A heavy door turns on upright hinge pins, and its weight must rest on something that slides well.

Heights are from the top of the hinge's lower cheek.

- Below: the steel cheek, 30 mm wide, its front rounded 15 mm about the pin. Its pin hole is a slot 16.15 mm wide, in which the pin can float 1.5 mm forward so that the door settles flat on its seal.
- Above: the door leaf's steel knuckle, whose underside must ride at 2 mm. The upper cheek leaves another 2 mm free over the knuckle.
- Through the middle: a pin 15.95 mm across.
- Fitting: slid in from the front once the door hangs in place, before the pin goes in.
- Load: the door weighs 165 kg. Three hinges share it, but any one may have to take all 1620 N.
- Motion: 100° and back, by hand, at each roll change.
- Indoor air.
- 120 pieces a year.

Steel turning on steel under 1620 N would scuff, so a bronze ring goes between the two faces. CuSn12 slides on steel and wears in place of the hinge.

Thickness is the size that matters: 2 mm puts the knuckle at its height and leaves the other 2 mm free above, which lets the washer be slid in under a slightly lifted door.

The outside is 28 mm, so the ring stays 1 mm inside the sides of the 30 mm cheek. When the pin floats fully forward, the ring stands about 0.5 mm over the cheek's rounded front, which costs it only a sliver of support. The bore is 16.2 mm, 0.25 mm over the pin, and drops into line easily as the pin is pushed through. That leaves about 410 mm² of face, of which the cheek's slot and the overhang take up to 35: 1620 / 375 = 4.3 MPa, low for bronze at hand speed.

The washer is parted from bar on the lathe and faced on both sides, so that it bears evenly. Tumbling takes off the burrs, which would otherwise score the steel.

CAD program (CadQuery, mm):

```python
"""Thrust washer."""

import cadquery as cq

HINGE_PIN = 16
WASHER_T = 2

outside = 28
bore = HINGE_PIN + 0.2
length = WASHER_T

result = cq.Workplane("XY").circle(outside / 2).circle(bore / 2).extrude(length)
```
